The tool shaft of a robot wrist runs in a pair of angular contact bearings, and this part keeps their outer rings in and the weld dust out. Along the tool's axis from the wrist's centre, the outer rings, Ø42, end at 67, followed by a shim of about 0.5 mm that is picked so that the rings are nipped by 0.03. The aluminium nose has a face at 72 and a Ø62.4 bore in front of it. The tool flange, Ø63, turns with its back at 80. The shaft's head is Ø32 and is already on when this part is fitted over it; a 32 × 42 × 4 lip seal runs on it. A Ø4 gauge pin must get through to the nose, 25 from the axis. Gears and tool push outward with about 0.5 kN. 200 a year.

Everything here is about one axis, so the part is turned from 6061, with pilot, clamping face and bore in one chucking. The pilot, Ø41.94, enters the bearings' bore and presses on the shim at 67.5. The bore is Ø36, which passes over the shaft's Ø32 head.

The flange is Ø62 and fills the nose's bore from 72 to 79, 1 mm short of the turning tool flange. In its front a Ø42 seat, 4 mm deep, takes the seal flush.

Between seal and rim there are only 10 mm. Four M4 screws on a 26 mm radius just fit, with 1.25 mm of metal on either side of their sunk heads, and carry about 125 N each. They stand at 30°, 150°, 210° and 330°, which leaves 0° free for the gauge pin's Ø4.5 hole.

The model, in FreeCAD:

```python
"""Bearing retainer."""

import math
import FreeCAD as App
import Part
from FreeCAD import Vector

FLANGE_REACH = 90
PLAY = 0.04  # taken off the diameter of a pilot
SEAT = 0.01  # added to the diameter of a journal and taken off that of a bearing's housing; twice for this pair, whose housing is thus bored 41.98
LEAD_IN = 0.5
SHIM = 0.5  # as drawn; each shim is picked at assembly from 0.2 to 0.8, in steps of 0.02
CLEAR = {3: 3.4, 4: 4.5, 5: 5.5, 6: 6.6, 8: 9, 10: 11, 14: 15.5}
B7004 = {"bore": 20, "outside": 42, "width": 12}
FLANGE_BEARINGS = (38, 55)
RETAINER_D = 62
RETAINER_X = 72
FLANGE_SEAL = 4
FLANGE_CIRCLE = 50


def polar(r, angle):
    return r * math.cos(math.radians(angle)), r * math.sin(math.radians(angle))


def outline(points):
    """A closed figure of (r, z). A third number chamfers its corner."""
    corners = [Vector(p[0], 0, p[1]) for p in points]
    figure = []
    for i, p in enumerate(points):
        here = corners[i]
        if len(p) > 2:
            for other in (corners[i - 1], corners[(i + 1) % len(corners)]):
                along = other - here
                figure.append(here + along * (p[2] / along.Length))
        else:
            figure.append(here)
    return Part.Face(Part.makePolygon(figure + [figure[0]]))


def turned(profile):
    """Revolves a profile of (r, z) about z."""
    return outline(profile).revolve(Vector(0, 0, 0), Vector(0, 0, 1), 360)


PAIR_END = FLANGE_BEARINGS[1] + B7004["width"]
FLANGE_BACK = FLANGE_REACH - 10
RETAINER_FACE = FLANGE_BACK - 1
RETAINER_SCREWS = [polar(26, a) for a in (30, 150, 210, 330)]
PILOT_R = (B7004["outside"] - PLAY - 2 * SEAT) / 2
RETAINER = [(18, PAIR_END + SHIM, 0.3), (PILOT_R, PAIR_END + SHIM, LEAD_IN), (PILOT_R, RETAINER_X), (RETAINER_D / 2, RETAINER_X, 0.3),
            (RETAINER_D / 2, RETAINER_FACE, 0.3), (B7004["outside"] / 2, RETAINER_FACE, 0.3), (B7004["outside"] / 2, RETAINER_FACE - FLANGE_SEAL), (18, RETAINER_FACE - FLANGE_SEAL)]
RETAINER_HEAD = (7.5, 4.2)
RETAINER_GAUGE_WAY = (FLANGE_CIRCLE / 2, 0)

# The drills run 1 past the faces
holes = []
for x, y in RETAINER_SCREWS + [RETAINER_GAUGE_WAY]:
    holes.append(Part.makeCylinder(CLEAR[4] / 2, RETAINER_FACE - RETAINER_X + 2, Vector(x, y, RETAINER_X - 1)))
for x, y in RETAINER_SCREWS:
    holes.append(Part.makeCylinder(RETAINER_HEAD[0] / 2, RETAINER_HEAD[1] + 1, Vector(x, y, RETAINER_FACE - RETAINER_HEAD[1])))

retainer = turned(RETAINER)
for hole in holes:
    retainer = retainer.cut(hole)

result = retainer
Part.show(result)
```
